- A leg's guiding arm on a duct crawler, which also carries the leg's cable connector.
- Datum: root pivot axis; heights are measured from the leg's middle plane.
- Root: an 8 mm pin that must turn with the bar. A fixed bearing flange ends at height 29.
- Tip pivot: 245 mm from the root, in a bush of 10 mm outside diameter and 7.5 mm length, with a 1 mm flange on the inner side.
- The track's bracket passes inside the last 90 mm of the bar, up to height 34.6.
- Connector on the outer face: two M3 screws 80 mm from the root, 10 mm apart across the bar. Its plug has an M3 insert at 120 mm and must not shake loose.
- Load: 2 kN along the bar, push or pull.
- Dust, knocks and cold air; 120 a year.

The bar works in push and pull, so a straight milled length of 7075 is enough. It is 18 mm wide and 14.8 mm thick over the first 152 mm, where it carries the connector's threads and grips the pin.

Beyond that its inner side is cut back to height 35.8. This clears the bracket by 1.2 mm, which takes the bush's flange and 0.2 mm of play. The remaining 8.1 mm are strong enough: beside the bush hole, 2,000 N / (8 x 8.1 mm²) = 31 MPa. Even if the whole bar were this thin, it would buckle only at about 9 kN.

A set screw through the rounded root end locks the pin. Two blind M3 threads hold the connector's socket. A countersunk hole runs through at 120 mm, so a screw from the inner side draws the plug down and locks it, with its head out of the way.

The part in OpenSCAD (millimetres):

```openscad
// Socket bar.

$fn = 96;

PITCH = [[2.5, 0.45], [3, 0.5], [4, 0.7], [5, 0.8], [6, 1], [8, 1.25], [10, 1.5]];
CORE = [[2.5, 2.05], [3, 2.5], [4, 3.3], [5, 4.2], [6, 5], [8, 6.8], [10, 8.5]];
CLEAR = [[2.5, 2.9], [3, 3.4], [4, 4.5], [5, 5.5], [6, 6.6], [10, 10.5]];
SINK = 2.24;  // ISO 10642 head, in diameters
LEAD = 0.5;  // lead-in of seats and pin holes
ARM_L = 245;
PIN_D = 8;
BAR_IN = 29.1;
BAR_OUT = 43.9;
BAR_THIN = 35.8;
BAR_MID = (BAR_IN + BAR_OUT) / 2;
SECOND_W = 18;
SECOND_NOSE = 9;
SECOND_STEP = 152;
BUSH_OD = 10;
SOCKET_SCREWS = [[80, -5], [80, 5]];
HOOD_SCREW_AT = [120, 0];
EPS = 0.01;

// Places on a face that looks toward +z.
module on_top(points, z) {
    for (p = points) translate([p.x, p.y, z]) children();
}

// Places on a face that looks toward -z.
module beneath(points, z) {
    for (p = points) translate([p.x, p.y, z]) rotate([180, 0, 0]) children();
}

// A hole down from z = 0.
module drill(d, depth) {
    translate([0, 0, -depth]) cylinder(d = d, h = depth + EPS);
}

// A hole with a 45 degree lead-in.
module seat(d, depth, lead = LEAD) {
    drill(d, depth);
    translate([0, 0, -lead])
        cylinder(r1 = d / 2, r2 = d / 2 + lead + EPS, h = lead + EPS);
}

// A blind thread, with the tap drill two pitches deeper.
module tapped(d, depth) {
    drill(lookup(d, CORE), depth + 2 * lookup(d, PITCH));
    drill(d, depth);
}

module countersunk(d, depth) {
    clear = lookup(d, CLEAR);
    seat(clear, depth, (SINK * d - clear) / 2);
}

// What a bar gives up on its inner side, to clear the track's bracket.
module thinned_end(step) {
    translate([step, -SECOND_W, 0]) cube([ARM_L, 2 * SECOND_W, BAR_THIN]);
}

module outline(chamfer = 4) {
    end = ARM_L + SECOND_NOSE;
    side = SECOND_W / 2;
    hull() {
        circle(d = SECOND_W);
        polygon([
            [0, -side], [end - chamfer, -side], [end, chamfer - side],
            [end, side - chamfer], [end - chamfer, side], [0, side]
        ]);
    }
}

module second_bar() {
    difference() {
        translate([0, 0, BAR_IN]) linear_extrude(BAR_OUT - BAR_IN) outline();
        thinned_end(SECOND_STEP);
        on_top([[0, 0]], BAR_OUT) seat(PIN_D, BAR_OUT);
        beneath([[ARM_L, 0]], BAR_THIN) seat(BUSH_OD, BAR_OUT);
    }
}

difference() {
    second_bar();
    on_top(SOCKET_SCREWS, BAR_OUT) tapped(3, 8);
    beneath([HOOD_SCREW_AT], BAR_IN) countersunk(3, BAR_OUT);  // locks the plug in its socket
    translate([-SECOND_W / 2, 0, BAR_MID]) rotate([0, -90, 0])
        drill(3, SECOND_W / 2);  // M3 set screw on the root pin
}
```
